The base cover of a bench-top robot arm hides the slewing belt and holds the slewing ring at height. Datum: slewing axis at bench level, X forward, sizes in mm.
- Enclose a floor plate, x -134.5 to 85.5, y ±97.5.
- Ring seat at z 46: a 76 body passes through; four M4 studs on a 124 circle at 40°, 125°, 235° and 320°, on top of steel pillars that are screwed to the floor plate and clamp the sheet against the ring; two 6 mm pin ends at radius 48, ±172.2°.
- Drive on top at x -107.3: its 36 head passes through and slides 2 each way along X. Four posts with 7.1 shanks sit 16 before and behind it, at y ±29. A plug 10.8 across passes at (-107.3, 28).
- Tool access: 10 at (57, 0); M6 screw heads, 10 across, at (-118, ±50) and (72, ±50).
- Rear socket at y 72, z 22: 27.2 barrel, four nuts with 4.2 shanks on a 26.97 square.
- 45 Nm overturning in a stall; classroom knocks; 100 a year.

The cover needs one flat top with many holes and four closed sides, which is a folded tray. I cut it from 2 mm steel DC01, fold four flanges down and powder-coat it black against knocks.

Outside it measures 225 x 200 mm, which leaves 0.5 mm round the floor plate. The flanges stop 0.5 mm above the bench, so the arm stands on its floor and not on a folded edge. The long flanges cover the ends of the short ones, with a 0.5 mm gap, and corner reliefs keep the bends from tearing.

The ring's body gets a 76.3 mm hole. The drive's head gets a slot of 41 x 37 mm: 0.5 mm round the head, and 2 mm more at each end for its slide. Holes of 12 mm pass the M6 heads and the plug. The stall moment goes from the ring through the four studs and their pillars into the floor plate. The sheet is only clamped between ring and pillars, so it need not carry that moment in bending.

The part in build123d (millimetres):

```python
"""Plinth. A steel tray, upside down. Its long flanges cover the ends of the short ones."""

import math
from collections import namedtuple
from build123d import *

WAIST_STOP = 165
CUT_PLAY = 0.3
Motor = namedtuple("Motor", "frame length head_d head_l pilot pcd screw shaft reach key brake_d", defaults=(0, 0))
WAIST_MOTOR = Motor(42.3, 48, 36, 27, 22, 28, 3, 8, 26, key=3)  # NEMA 17, low-backlash planetary head 5:1
Belt = namedtuple("Belt", "pitch length width small large under back groove depth flank lip")  # under: pitch line to tooth tips; lip: their radius
WAIST_BELT = Belt(5, 400, 12, 14, 56, 0.57, 1.5, 3.2, 2.2, 6, 0.45)  # HTD 5M


def centres(belt):
    """The distance between two pulleys at which the belt is taut."""
    spare = belt.length - belt.pitch * (belt.small + belt.large) / 2
    step = belt.pitch * (belt.large - belt.small) / math.pi
    return round((spare + math.sqrt(spare**2 - 2 * step**2)) / 4, 1)


def ring(pcd, angles, x=0):
    return [(x + pcd / 2 * math.cos(math.radians(a)), pcd / 2 * math.sin(math.radians(a))) for a in angles]


def pair(x, z):
    return [(x, z), (x, -z)]


FOUR = range(45, 360, 90)
PLINTH_REAR, PLINTH_FRONT, PLINTH_Y, PLINTH_H = -137, 88, 100, 46
SHEET, BEND_R, HEM_Z, RELIEF, CORNER_GAP = 2, 2, 0.5, 1, 0.5
TABLE_HOLES = pair(-118, 50) + pair(72, 50)
TABLE_ACCESS_D = 12
SOCKET_NUT_D = 4.2
MOTOR_STANDOFF_D = 7.1
HOUSING_D = 76
PILLARS = ring(124, (40, 125, 235, 320))
WAIST_MOTOR_X = -centres(WAIST_BELT)
TRAVEL = 2
WAIST_POSTS = pair(WAIST_MOTOR_X - 16, 29) + pair(WAIST_MOTOR_X + 16, 29)
LEAD_HOLE, LEAD_HOLE_D = (WAIST_MOTOR_X, 28), 12  # passes a motor plug
SOCKET_Y, SOCKET_Z = 72, 22
SOCKET_HOLES = ring(26.97 * math.sqrt(2), FOUR)
SOCKET_CUTOUT = 28
WAIST_STOP_R, WAIST_PIN_D = 48, 6
WAIST_STOPS = ring(2 * WAIST_STOP_R, [s * (WAIST_STOP + 2 * math.degrees(math.asin(WAIST_PIN_D / 2 / WAIST_STOP_R))) for s in (1, -1)])
TIE_PCD, KEY_HOLE_D = 114, 10  # a key reaches the turret's tie screws through the base, one after the other
KEY_HOLE = ring(TIE_PCD, [0])
CUT = Mode.SUBTRACT


def along_x(x, y=0, z=0, way=1):
    """A place whose z points along +X or -X, and whose x up."""
    return Plane((x, y, z), x_dir=(0, 0, 1), z_dir=(way, 0, 0)).location


def on_face(place, points, z, way=1):
    return [place * Pos(x, y, z) * Rot(90 - 90 * way, 0, 0) for x, y in points]


SOCKET_AT = along_x(PLINTH_REAR, SOCKET_Y, SOCKET_Z, -1)
CLEAR = {2: 2.4, 2.5: 2.9, 3: 3.4, 4: 4.5, 5: 5.5}


def outline(corners):
    """A polygon of (x, y) or (x, y, corner radius)."""
    with BuildSketch() as sketch:
        points = [c[:2] for c in corners]
        turn = sum(a[0] * b[1] - a[1] * b[0] for a, b in zip(points, points[1:] + points[:1]))
        Polygon(*(points if turn > 0 else points[::-1]), align=None)
        for corner in corners:
            if len(corner) > 2:
                fillet(sketch.vertices().sort_by_distance((*corner[:2], 0))[0], corner[2])
    return sketch.sketch


def discs(points, d):
    with BuildSketch() as sketch:
        with Locations(*points):
            Circle(d / 2)
    return sketch.sketch


def slots(points, length, width, angle=0):
    with BuildSketch() as sketch:
        with Locations(*points):
            SlotOverall(length, width, rotation=angle)
    return sketch.sketch


def layer(sketch, z0, z1, mode=Mode.ADD):
    extrude(Plane.XY.offset(z0) * sketch, z1 - z0, dir=(0, 0, 1), mode=mode)


def block(x, y, z, mode=Mode.ADD):
    with Locations((min(x), min(y), min(z))):
        Box(*(abs(b - a) for a, b in (x, y, z)), align=Align.MIN, mode=mode)


def rod(places, d, z0, z1, mode=Mode.ADD):
    with Locations(*[place * Pos(0, 0, (z0 + z1) / 2) for place in places]):
        Cylinder(d / 2, abs(z1 - z0), mode=mode)


def plinth_holes():
    gearhead = slots([(WAIST_MOTOR_X, 0)], WAIST_MOTOR.head_d + 1 + 2 * TRAVEL, WAIST_MOTOR.head_d + 1)
    return [discs([(0, 0)], HOUSING_D + CUT_PLAY), discs(PILLARS, CLEAR[4]), discs(KEY_HOLE, KEY_HOLE_D), discs(WAIST_POSTS, MOTOR_STANDOFF_D), discs([LEAD_HOLE], LEAD_HOLE_D), gearhead,
            discs(TABLE_HOLES, TABLE_ACCESS_D), discs(WAIST_STOPS, WAIST_PIN_D + CUT_PLAY)]


outer = BEND_R + SHEET
x0, x1, y, z = PLINTH_REAR + outer, PLINTH_FRONT - outer, PLINTH_Y - outer, PLINTH_H - outer
with BuildPart() as part:
    with BuildSketch(Plane.YZ.offset(x0 + RELIEF)):
        add(outline([(-PLINTH_Y, HEM_Z), (PLINTH_Y, HEM_Z), (PLINTH_Y, PLINTH_H, outer), (-PLINTH_Y, PLINTH_H, outer)]))
        add(outline([(-y - BEND_R, 0), (y + BEND_R, 0), (y + BEND_R, z + BEND_R, BEND_R), (-y - BEND_R, z + BEND_R, BEND_R)]), mode=CUT)
    extrude(amount=x1 - x0 - 2 * RELIEF)
    with BuildSketch(Plane.XZ):
        add(outline([(PLINTH_REAR, HEM_Z), (PLINTH_FRONT, HEM_Z), (PLINTH_FRONT, PLINTH_H, outer), (PLINTH_REAR, PLINTH_H, outer)]))
        add(outline([(x0 - BEND_R, 0), (x1 + BEND_R, 0), (x1 + BEND_R, z + BEND_R, BEND_R), (x0 - BEND_R, z + BEND_R, BEND_R)]), mode=CUT)
    extrude(amount=y - RELIEF, both=True)
    ear = PLINTH_Y - SHEET - CORNER_GAP
    for s, end in ((-1, PLINTH_REAR), (1, PLINTH_FRONT)):
        block((PLINTH_REAR, PLINTH_FRONT), (s * PLINTH_Y, s * (PLINTH_Y - SHEET)), (HEM_Z, z - RELIEF))
        block((end, end - s * SHEET), (-ear, ear), (HEM_Z, z - RELIEF))
    for holes in plinth_holes():
        layer(holes, z, PLINTH_H, CUT)
    rod([SOCKET_AT], SOCKET_CUTOUT, -SHEET, 0, CUT)
    rod(on_face(SOCKET_AT, SOCKET_HOLES, 0), SOCKET_NUT_D, -SHEET, 0, CUT)

result = part.part
```
